The service door on a laser head needs a seal good for IP54. The door is a flat 3 mm plate, 164 × 74, over an opening of 124 × 46 in a thin sheet wall; both share one centre. Four M5 screws stand on a 144 × 54 grid around that centre. Each passes through a metal stop ring, 10 mm across and 2 mm high, which sets the gap between door and wall.

The wall is only 1.5 mm sheet, so the seal must close with little force. It will be opened and shut many times over a season, in dust, spray and sun. Nothing may hang into the opening, where hands and cables pass. Two pieces a year, plus spares.

Thin sheet bows under a hard rubber seal, so this is soft closed-cell foam, which doesn't soak up water. At 3 mm it is squeezed by a third when the door meets its 2 mm stops, enough to follow small waves in the wall.

It is one closed frame with no joints to leak, cut from sheet to the door's 164 × 74 outline. The 124 × 46 opening matches the wall's, so no edge hangs in the way. That leaves bands of 14 mm along the long sides and 20 mm at the ends, where the screws are.

The screw holes are 10.4 mm, to pass the stop rings without pinching foam under them. At least 4.8 mm of foam remains to the outer edge and over 5 mm to the opening.

The part in CadQuery (millimetres):

```python
"""Door gasket."""

import cadquery as cq

WALL = 3
GASKET = 3
GASKET_STOP = 10
WELD_GAP = 0.2
DOOR = (164, 74)
DOOR_OPENING = (124, 46)
DOOR_SCREWS = (144, 54)

hole = GASKET_STOP + 2 * WELD_GAP
thickness = GASKET

opening = (
    cq.Workplane("XY")
    .rect(*DOOR_OPENING)
    .extrude(thickness)
    .edges("|Z")
    .fillet(WALL)
)

frame = (
    cq.Workplane("XY")
    .rect(*DOOR)
    .extrude(thickness)
    .edges("|Z")
    .fillet(WALL)
    .cut(opening)
    .faces(">Z")
    .workplane(origin=(0, 0, thickness))
    .rect(*DOOR_SCREWS, forConstruction=True)
    .vertices()
    .hole(hole)
)

result = frame
```
